Under a car's gear knob, a two-part ring carries a split plastic collar and is drawn upward to grip the knob. This is the front half.

Datum: lever axis, ring's top face; x rearward, split at x 0.
- Collar: rim of 61 mm rests on the top face. Below it come a 56 mm shoulder to 2.9 mm deep, a 52 mm neck to 9.6 mm and a 55.4 mm lip to 12 mm.
- Two draw screws, M6, at (−28, ±32), thread into this half and pull about 1 kN each.
- Two 8 mm studs at y ±32.5, 7 mm deep, join the halves. They reach x −15, and each has a 4 mm cross hole at x −8. Preload is 2.5 kN each; the collar spreads the ring with 1.2 kN a stud.
- The collar must not rattle on a shaking lever.
- Make 30 a year.

The ring must stay shut and the studs must not pull out, so each stud is held by a 4 mm cross pin. A 14 mm pin has 3 mm of bearing on either side of the stud: 2.5 kN on 24 mm² is 104 MPa, which 6061-T6 carries. The half reaches y ±42.5, so the pins are buried, and one drilling line across the part serves both.

It is milled from plate, 14 mm thick. The bore is 52 mm, with 56 mm recesses 3 mm deep above and 4.5 mm deep below. They leave a 6.5 mm rib that the collar grips, and the lip ends 2 mm inside the underside.

The M6 threads run through the full thickness. Two M4 threads from the front face, at y ±16, take grub screws that bear on the collar's neck and stop it rattling.

The part in build123d (millimetres):

```python
"""Front yoke. Z is measured up the lever axis from a point 71 mm above the ring's top face."""

from build123d import *

def both_sides(points):
    """The points and their mirror images about the X axis, in order round an outline."""
    return [*points, *[(x, -y) for x, y in reversed(points) if y]]


LEAD_IN = 0.5
DOWEL_D = 4
DOWEL_DEPTH = 6
CLAMP_SCREWS = both_sides([(-28, -32), (38, 0)])
YOKE_TOP, YOKE_T = -71, 14
YOKE_MID = YOKE_TOP - YOKE_T / 2
YOKE_BORE, YOKE_RECESS_D, YOKE_RECESS_DEPTH = 52, 56, 4.5
YOKE_SEAT_DEPTH = 3  # a like recess from above takes the collar's 56 mm shoulder
YOKE_FRONT = -35
FRONT_YOKE_HALF_W = 42.5
YOKE_CORNER_R = 6
FRONT_YOKE = both_sides([(0, FRONT_YOKE_HALF_W), (-16, FRONT_YOKE_HALF_W), (YOKE_FRONT, 35.5)])
GRUB_Y = 16
TIE_STUD_Y = 32.5
CROSS_PIN_X = -8
CROSS_PIN_D = 4
TIE_STUD_D = 8
TIE_STUD_FRONT = -15
DOWN = (Align.CENTER, Align.CENTER, Align.MAX)


def level(z):
    return Plane.XY.offset(z)


def under(z):
    """The face that looks down at z; its Y runs against the piece's."""
    return Plane((0, 0, z), (1, 0, 0), (0, 0, -1))


def bored(plane, points, d, depth):
    with Locations(plane), Locations(*points):
        Cylinder(d / 2, depth, align=DOWN, mode=Mode.SUBTRACT)


def sunk(plane, points, d, bore):
    with Locations(plane), Locations(*points):
        Cone(bore / 2, d / 2, (d - bore) / 2, align=DOWN, mode=Mode.SUBTRACT)


def seat(plane, points, d, depth):
    """A fitting bore with its lead-in."""
    bored(plane, points, d, depth)
    sunk(plane, points, d + 2 * LEAD_IN, d)


def dowelled(plane, points, d=DOWEL_D, depth=DOWEL_DEPTH):
    """A blind reamed hole, with the drill's run-out under it."""
    seat(plane, points, d, depth)
    bored(plane, points, d - 0.2, depth + 1)


def near(builder, points):
    return [builder.vertices().sort_by_distance((x, y, 0))[0] for x, y in points]


AXIS = [(0, 0)]


def yoke_outline(points):
    with BuildSketch(level(YOKE_TOP)) as plan:
        Polygon(*points, align=None)
        fillet(near(plan, points[1:-1]), YOKE_CORNER_R)
        Circle(YOKE_BORE / 2, mode=Mode.SUBTRACT)
    return plan.sketch


def yoke_face(x, way):
    """A face of the yoke that looks along X, with its origin at half height."""
    return Plane((x, 0, YOKE_MID), (0, 1, 0), (way, 0, 0))


TIE_STUDS = [(-TIE_STUD_Y, 0), (TIE_STUD_Y, 0)]

with BuildPart() as yoke:
    extrude(yoke_outline(FRONT_YOKE), amount=-YOKE_T)
    bored(under(YOKE_TOP - YOKE_T), AXIS, YOKE_RECESS_D, YOKE_RECESS_DEPTH)
    bored(level(YOKE_TOP), AXIS, YOKE_RECESS_D, YOKE_SEAT_DEPTH)
    bored(level(YOKE_TOP), CLAMP_SCREWS[::2], 6, YOKE_T)
    bored(yoke_face(YOKE_FRONT, -1), [(-GRUB_Y, 0), (GRUB_Y, 0)], 4, -YOKE_FRONT)
    dowelled(yoke_face(0, 1), TIE_STUDS, TIE_STUD_D, -TIE_STUD_FRONT)
    bored(Plane.XZ.offset(FRONT_YOKE_HALF_W), [(CROSS_PIN_X, YOKE_MID)], CROSS_PIN_D, 2 * FRONT_YOKE_HALF_W)

result = yoke.part
```
